Customers bolt their grinders to this part, at the very end of a robot arm. It joins the tool to the output of the last reducer.

**Reducer side.** The output face is the datum. It is 82 mm across, with six M6 threads on a 65 mm circle and a 6 mm dowel standing 5 mm proud, 32.5 mm from the axis and midway between two threads. An O-ring in the face seals the grease behind it, and old grease must be let out here at service. A fixed ring, 128 mm across, ends 5.5 mm behind the datum. Its 5 mm zero hole is on a 105 mm circle; at zero it lies 90° anticlockwise from the dowel, seen from the tool.

**Tool side.** Ten M8 threads, 15 mm deep, on a 105 mm circle, and a 30 mm centring bore. The tool needs a fixed angle, and a 5 mm pin must pass through to the fixed ring to mark zero.

The load is 30 kg centred 100 mm ahead, plus 100 N of grinding force; drive torque peaks at 117 N m. Tools are changed often, in dust and coolant. 300 a year.

Frequent tool changes wear threads, so I choose C45 steel over aluminium. The part is turned from bar, then milled, drilled and tapped, and blackened against rust.

It is 135 mm across and 22 mm thick, enough for blind M8 threads 15 mm deep. The tool seats on a 115 mm face raised 1.5 mm, and a 30.04 mm bore, 7 mm deep, centres it.

At the back a recess of 82.04 mm, 4 mm deep, centres the flange on the reducer. That leaves 1.5 mm to the fixed ring behind. The dowel has a slot 6.02 mm wide and 7 mm long, pointing at the axis, so that the recess alone centres and the dowel only sets the angle. A round 6 mm hole would fight the recess: the flange has only 0.02 mm of play to each side, and if dowel and hole were each 0.02 mm off, it might not go on.

The six M6 heads must lie below the tool face. A groove from 42 to 94 mm diameter, 7 mm deep, and short counterbores make room for them. At about 14 kN each, the screws hold 6 × 14 × 0.15 × 32.5 = 410 N m by friction, against 117.

A threaded plug in the centre lets old grease out. A reamed 5 mm through-hole on the 105 mm circle both clocks the tool and takes the zero pin.

The model, in build123d:

```python
"""Tool flange. Its back rim is at z = 0, the reducer's output face (the datum) at z = 4 and the tool face at z = 22."""

import math
from dataclasses import dataclass
from build123d import *

X, Y, Z = Vector(1, 0, 0), Vector(0, 1, 0), Vector(0, 0, 1)
LOW = (Align.CENTER, Align.CENTER, Align.MIN)
WRIST_LENGTH = 205
STOCK = 3  # machining allowance
CLEARANCE = {3: 3.4, 4: 4.5, 5: 5.5, 6: 6.6, 8: 9, 10: 11, 12: 13.5}
COUNTERBORE = {5: 9.5, 6: 11, 8: 14, 10: 18, 12: 20}
PITCH = {3: 0.5, 4: 0.7, 5: 0.8, 6: 1, 8: 1.25, 10: 1.5, 12: 1.75}
FIT = 0.04
SLIP = 0.02  # play of the dowel across its slot
TOOL_PIN = 5
PORT_SPOT = 14  # spot face of a grease port on a round wall
NOSE_X = -155
FLANGE_D, FLANGE_T = 135, 22
FLANGE_FACE_D, FLANGE_CIRCLE, FLANGE_BORE = 115, 105, 30.04  # the tool face: ten M8, 15 deep, and a centring bore
FLANGE_GROOVE = (42, 94, 7)  # inner and outer diameter, depth


@dataclass(frozen=True)
class Reducer:
    """A reducer unit: the case's seat on z = 0, the output face at z = face."""
    spigot: float
    spigot_l: float
    flange: float
    flange_t: float
    nose: float
    nose_z: float
    carrier: float
    face: float
    case_screws: tuple  # count, thread, circle
    out_screws: tuple
    dowel: int
    bore: float
    recess: float  # room of the first stage's spur gears
    recess_l: float
    ring: float  # bore of the O-ring in the output face


FLANGE_RV = Reducer(103, 22, 122, 12, 96, 26, 82, 32, (8, 5, 112), (6, 6, 65), 6, 24, 46, 16, 50)


def facing(point, axis):
    """A place whose z points along axis."""
    return Location(Plane(origin=point, x_dir=Y if abs(axis.X) > 0.999 else X - axis * axis.X, z_dir=axis))


def spot(place, x=0, y=0, z=0):
    return (place * Pos(x, y, z)).position


def way(place):
    return spot(place, z=1) - spot(place)


def ring(place, circle, count, z=0, start=0):
    angles = [math.radians(start + 360 * k / count) for k in range(count)]
    return [spot(place, circle / 2 * math.cos(a), circle / 2 * math.sin(a), z) for a in angles]


def out_ring(unit, place, z):
    count, _, circle = unit.out_screws
    return ring(place, circle, count, z, 180 / count)


def dowel_spot(unit, place, z):
    return ring(place, unit.out_screws[2], 1, z)


GROUND = Location()


@dataclass
class Holes:
    """Holes from the given points into the work, against axis. kind: drill, tap, ream or spot. head, sink: a counterbore."""
    name: str
    points: list
    axis: Vector
    d: float
    depth: float
    kind: str = "drill"
    through: float = 0  # the drill breaks out at this depth
    head: float = 0
    sink: float = 0


@dataclass
class Seat:
    """A round seat or bore whose mouth is at centre. cored: cast hollow. inner: the opening in its floor."""
    name: str
    centre: Vector
    axis: Vector
    d: float
    depth: float
    inner: float = 0
    lead: float = 0
    cored: bool = True
    above: float = 0  # stock in front of the mouth
    island: float = 0  # a boss that stays in the middle

    @property
    def through(self):
        return self.inner > self.d - 1


@dataclass
class Flat:
    """A face that is milled across; length lies along the place's x."""
    name: str
    place: Location
    length: float
    width: float
    above: float = STOCK + 1

    @property
    def axis(self):
        return way(self.place)


@dataclass
class Pocket:
    """A pocket with round corners, sunk from the place."""
    name: str
    place: Location
    outline: list
    radius: float
    depth: float

    @property
    def axis(self):
        return way(self.place)


@dataclass
class Slot:
    """A round-ended slot with a lead-in, sunk from the place; length lies along the place's x."""
    name: str
    place: Location
    length: float
    width: float
    depth: float
    lead: float

    @property
    def axis(self):
        return way(self.place)

    def outline(self):
        with BuildSketch(Plane(self.place)) as outline:
            SlotOverall(self.length, self.width)
        return outline.sketch


def tapped(name, points, axis, thread, depth, through=0):
    return Holes(name, points, axis, thread, depth, "tap", through)


def clear(name, points, axis, thread, depth, sink=0):
    return Holes(name, points, axis, CLEARANCE[thread], depth, "drill", depth, COUNTERBORE[thread] if sink else 0, sink)


def reamed(name, points, axis, d, depth):
    return Holes(name, points, axis, d, depth, "ream")


def port(name, point, axis, length, spot_face=0):
    """A grease port for an M8 plug, sunk in a spot face where the wall is round."""
    face = [Holes(f"{name} face", [Vector(point) + axis * spot_face], axis, PORT_SPOT, spot_face, "spot")] * bool(spot_face)
    return [*face, tapped(name, [Vector(point)], axis, 8, 11, through=length)]


def shape_of(points, radius=0, plane=Plane.XY):
    """A sketch of a polygon with rounded corners."""
    area = sum(a[0] * b[1] - b[0] * a[1] for a, b in zip(points, [*points[1:], points[0]]))
    with BuildSketch(plane) as sketch:
        Polygon(*(points if area > 0 else points[::-1]), align=None)
        if radius:
            fillet(sketch.vertices(), radius)
    return sketch.sketch


def turn(profile, place=GROUND, mode=Mode.ADD):
    """Revolves (radius, z) points about the place's z."""
    plane = Plane(place)
    revolve(shape_of(profile, plane=Plane(plane.origin, x_dir=plane.x_dir, z_dir=-plane.y_dir)), Axis(plane.origin, plane.z_dir), mode=mode)


def rod(d, start, end, place=GROUND, mode=Mode.ADD):
    with Locations(place * Pos(0, 0, min(start, end))):
        Cylinder(d / 2, abs(end - start), align=LOW, mode=mode)


def cutters(f):
    """The solids that a feature takes away."""
    with BuildPart() as cut:
        if isinstance(f, Flat):
            with Locations(f.place):
                Box(f.length, f.width, f.above, align=LOW)
        elif isinstance(f, Pocket):
            extrude(shape_of(f.outline, f.radius, Plane(f.place)), -f.depth)
        elif isinstance(f, Slot):
            extrude(f.outline(), -f.depth)
            extrude(Pos(f.axis * -f.lead) * f.outline(), f.lead, taper=-45)
        elif isinstance(f, Seat):
            r = f.d / 2
            mouth = [(r, -f.lead), (r + f.lead, 0)] if f.lead else [(r, f.above)]
            turn([(f.island / 2, -f.depth), (r, -f.depth), *mouth, (f.island / 2, mouth[-1][1])], facing(f.centre, f.axis))
        else:
            rod(f.d, -f.depth, 0)
            if f.head:
                rod(f.head, -f.sink, 0)
            if f.kind == "tap" and f.through > f.depth:
                rod(tap_drill(f.d), -f.through, 0)
    return [facing(p, f.axis) * cut.part for p in f.points] if isinstance(f, Holes) else [cut.part]


def tap_drill(thread):
    return round(thread - PITCH[thread] + 0.01, 1)


def machine(features):
    """Cuts the faces and seats, and then the holes, from the part that is being built."""
    for holes in (False, True):
        if solids := [solid for f in features if isinstance(f, Holes) == holes for solid in cutters(f)]:
            add(solids, mode=Mode.SUBTRACT)


def stepped(steps, edge, inside=False):
    """The (radius, z) line along (diameter, from, to) steps, with each outer corner chamfered."""
    line, s = [], -1 if inside else 1
    for k, (d, z0, z1) in enumerate(steps):
        before = edge and d and (k == 0 or s * (d - steps[k - 1][0]) > 2 * edge)
        after = edge and d and (k == len(steps) - 1 or s * (d - steps[k + 1][0]) > 2 * edge)
        line += [(d / 2 - s * edge, z0), (d / 2, z0 + edge)] if before else [(d / 2, z0)]
        line += [(d / 2, z1 - edge), (d / 2 - s * edge, z1)] if after else [(d / 2, z1)]
    return line


@dataclass
class Round:
    """A turned shape: (diameter, from, to) steps outside and inside, z rising."""
    outer: list
    inner: list = ()
    edge: float = 0.5

    def profile(self):
        bore = stepped(self.inner or [(0, self.outer[0][1], self.outer[-1][2])], self.edge, True)
        return stepped(self.outer, self.edge) + bore[::-1]


FLANGE_BACK = FLANGE_RV.face - NOSE_X - WRIST_LENGTH + FLANGE_T
TOOL_FLANGE = Round([(FLANGE_D, 0, FLANGE_T - 1.5), (FLANGE_FACE_D, FLANGE_T - 1.5, FLANGE_T)], [(FLANGE_RV.carrier + FIT, 0, FLANGE_BACK), (0, FLANGE_BACK, FLANGE_T - 7), (FLANGE_BORE, FLANGE_T - 7, FLANGE_T)])
TOOL_FLANGE_CUTS = [
    Seat("screw groove", Vector(0, 0, FLANGE_T), Z, FLANGE_GROOVE[1], FLANGE_GROOVE[2], cored=False, island=FLANGE_GROOVE[0]),
    clear("carrier screws", out_ring(FLANGE_RV, GROUND, FLANGE_T - FLANGE_GROOVE[2]), Z, 6, FLANGE_T - FLANGE_GROOVE[2] - FLANGE_BACK, sink=5),
    tapped("tool screws", ring(GROUND, FLANGE_CIRCLE, 10, FLANGE_T), Z, 8, 15),
    reamed("pin hole", ring(GROUND, FLANGE_CIRCLE, 1, FLANGE_T, 90), Z, TOOL_PIN, FLANGE_T + 1),  # clocks the tool and takes the zero pin
    Slot("carrier dowel slot", facing(dowel_spot(FLANGE_RV, GROUND, FLANGE_BACK)[0], -Z), FLANGE_RV.dowel + 1, FLANGE_RV.dowel + SLIP, 6, 0.4),  # points at the axis: the recess centres, the dowel only sets the angle
    *port("flange grease outlet", (0, 0, FLANGE_T - 7), Z, FLANGE_T - 7 - FLANGE_BACK),
]
shape = TOOL_FLANGE
cuts = TOOL_FLANGE_CUTS

with BuildPart() as piece:
    turn(shape.profile())
    machine(cuts)

result = piece.part
```
